This shield closes the front of a 3,000 rpm brushed motor to IP40, carries its front bearing and holds the motor on a gearbox flange, against a torque reaction of 1.3 Nm. Measured into the motor from the flange's face, which has a 60 mm recess 3 mm deep, four M5 studs on a 75 mm circle at 45 degrees reach to 10 mm, the 15 x 35 x 11 mm ball bearing starts at 2 mm, the steel yoke (100 mm bore, 108 mm outside) starts at 19 mm, and two M5 tie bolts on an 88 mm circle at 90 and 270 degrees come from the rear and end at 6 mm. The shaft is 15 mm thick behind the face, the coil ends begin at 35.5 mm, the armature runs 0.6 mm inside magnets glued in the yoke's bore, and 4,000 are needed a year.

With an air gap of only 0.6 mm, the bearing must be true to the bore that carries the magnets. A 99.94 mm register enters that bore by 6 mm, and its nominal play lets the armature shift by only 0.03 mm. Register and bearing seat are turned from the same side.

The body is a dish with walls mostly about 4 mm thick, die-cast in A380, which suits 4,000 a year and forms the bosses and ribs in the same shot. Four ribs join the bearing boss to the rim. The bearing's shoulder is relieved inside 28 mm, so it touches only the outer ring.

On the gearbox side a 60 mm spigot stands out 2.5 mm and stays 0.5 mm off the recess floor, so the flat face seats first. The stud threads are blind, in bosses closed at the back, which keeps dust out. The tie-bolt bosses rise to 17 mm and give each bolt 11 mm of thread, over twice its diameter, because aluminium threads are weak.

The part in build123d (millimetres):

```python
"""Front shield."""

from functools import cache
from math import cos, radians, sin, tan
from build123d import *

DRAFT = 1.5
POCKET_DRAFT = 3
STOCK = 0.5
POINT = 140  # drill point
TAP_DRILL = {5: 4.2, 8: 6.8, 12: 10.5}
M5_LEAD = 9.5
BOSS_D = 9.5
WALL = 3
EAR_D = 11
FRONT_BEARING = (15, 35, 11)
B14_D = 90
B14_SPIGOT = 60
B14_SPIGOT_L = 2.5
B14_CIRCLE = 75
YOKE_D = 108
YOKE_BORE = 100
YOKE_Z = 19
FRONT_D, FRONT_STEP = 102, 2
REGISTER_L, REGISTER_PLAY = 6, 0.06  # both shields centre in the bore that carries the magnets
BAND = 2.5
END_WALL = 4
TIE_CIRCLE = 88
TIE_BOSS_Z, TIE_TAP, TIE_DRILL, M5_TAP, M5_DRILL = 17, 12.3, 13.6, 11.3, 12.6
FRONT_BEARING_Z = 2


def section(points):
    """Half the section of a round piece, from its (r, z) corners."""
    return Face(Wire.make_polygon([(r, 0, z) for r, z in points]))


def turned(points):
    return Solid.revolve(section(points), 360, Axis.Z)


def ring(bore, outside, z0, z1):
    return turned([(bore / 2, z0), (outside / 2, z0), (outside / 2, z1), (bore / 2, z1)])


def peg(d, tip, root, draft=DRAFT):
    """A round boss or core on Z: d across at its tip, wider toward its root."""
    return turned([(0, tip), (d / 2, tip), (d / 2 + abs(root - tip) * tan(radians(draft)), root), (0, root)])


def drilled(d, depth):
    return turned([(0, 0), (d / 2, 0), (d / 2, -depth), (0, -depth - d / 2 / tan(radians(POINT / 2)))])


def tapped(m, thread, depth):
    return drilled(TAP_DRILL[m], depth).fuse(ring(0, m, -thread, 0))


def cored(hole, depth):
    """The tapered lead that the die leaves for a drill of this size."""
    return peg(hole - 0.3 - 2 * depth * tan(radians(POCKET_DRAFT)), -depth, STOCK, POCKET_DRAFT)


def polar(r, angle):
    return r * cos(radians(angle)), r * sin(radians(angle))


def bolt_circle(d, count, start):
    return [polar(d / 2, start + 360 * k / count) for k in range(count)]


FLIP = Rot(180, 0, 0)
B14_HOLES, TIE_HOLES = bolt_circle(B14_CIRCLE, 4, 45), bolt_circle(TIE_CIRCLE, 2, 90)
REGISTER_R = (YOKE_BORE - REGISTER_PLAY) / 2
SHIELD_FACE = [(8, -B14_SPIGOT_L), (B14_SPIGOT / 2 - 0.5, -B14_SPIGOT_L), (B14_SPIGOT / 2, 0.5 - B14_SPIGOT_L), (B14_SPIGOT / 2, 0), (B14_D / 2 + 1, 0)]
REGISTER = [(REGISTER_R - 0.8, REGISTER_L + 0.3), (REGISTER_R, REGISTER_L - 0.5), (REGISTER_R, 0), (YOKE_D / 2 + 5, 0)]  # from the yoke's end inward
FRONT_BOSS_Z = FRONT_BEARING_Z + FRONT_BEARING[2]
FRONT_SEAT = [(FRONT_BEARING[1] / 2 + 0.8, FRONT_BOSS_Z + 0.3), (FRONT_BEARING[1] / 2, FRONT_BOSS_Z - 0.5), (FRONT_BEARING[1] / 2, FRONT_BEARING_Z), (13, FRONT_BEARING_Z)]


@cache
def front_shield_casting():
    rim, floor, nose, inside = YOKE_Z + REGISTER_L, FRONT_STEP + END_WALL, -B14_SPIGOT_L - STOCK, FRONT_D / 2 - END_WALL
    with BuildPart() as shield:
        revolve(section([(8.2, nose), (B14_SPIGOT / 2 + 0.4, nose), (B14_SPIGOT / 2 + STOCK, -STOCK), (B14_D / 2 - 0.1, -STOCK), (B14_D / 2, FRONT_STEP - 1),
                         (FRONT_D / 2 - 0.5, FRONT_STEP), (FRONT_D / 2, FRONT_STEP + 0.5), (FRONT_D / 2 + 0.4, YOKE_Z - BAND), (YOKE_D / 2 - 0.1, YOKE_Z - BAND),
                         (YOKE_D / 2, YOKE_Z + STOCK), (REGISTER_R + 0.6, YOKE_Z + STOCK), (REGISTER_R + 0.4, rim),
                         (inside + 0.3, rim), (inside - 0.2, floor + 1), (inside - 1.2, floor), (inside - 5, floor), (inside - 8, END_WALL),  # inside
                         (23, END_WALL), (22, END_WALL + 1), (21.5, FRONT_BOSS_Z), (17.1, FRONT_BOSS_Z),
                         (16.8, FRONT_BEARING_Z + STOCK), (14, FRONT_BEARING_Z + STOCK), (13.9, FRONT_BEARING_Z - 1), (8.4, FRONT_BEARING_Z - 1)]), Axis.Z)
        add([Pos(at) * peg(EAR_D - 1, M5_DRILL + WALL, END_WALL - 1) for at in B14_HOLES])
        add([Pos(at) * peg(BOSS_D, TIE_BOSS_Z, END_WALL) for at in TIE_HOLES])
        with BuildSketch(Plane.XY.offset(END_WALL - 1)), PolarLocations(34, 4):  # ribs
            Rectangle(28, WALL + 0.5)
        extrude(amount=8, taper=POCKET_DRAFT)
        add([Pos(*at, -STOCK) * FLIP * cored(TAP_DRILL[5], M5_LEAD) for at in B14_HOLES], mode=Mode.SUBTRACT)
        add([Pos(*at, TIE_BOSS_Z) * cored(TAP_DRILL[5], M5_LEAD) for at in TIE_HOLES], mode=Mode.SUBTRACT)
    return shield.part


with BuildPart() as shield:
    add(front_shield_casting())
    revolve(section(SHIELD_FACE + [(B14_D / 2 + 1, -5), (8, -5)]), Axis.Z, mode=Mode.SUBTRACT)
    revolve(section([(r, YOKE_Z + z) for r, z in REGISTER + [(REGISTER[-1][0], REGISTER[0][1])]]), Axis.Z, mode=Mode.SUBTRACT)
    revolve(section(FRONT_SEAT + [(13, FRONT_SEAT[0][1])]), Axis.Z, mode=Mode.SUBTRACT)
    add([Pos(at) * FLIP * tapped(5, M5_TAP, M5_DRILL) for at in B14_HOLES], mode=Mode.SUBTRACT)
    add([Pos(*at, TIE_BOSS_Z) * tapped(5, TIE_TAP, TIE_DRILL) for at in TIE_HOLES], mode=Mode.SUBTRACT)

result = shield.part
```
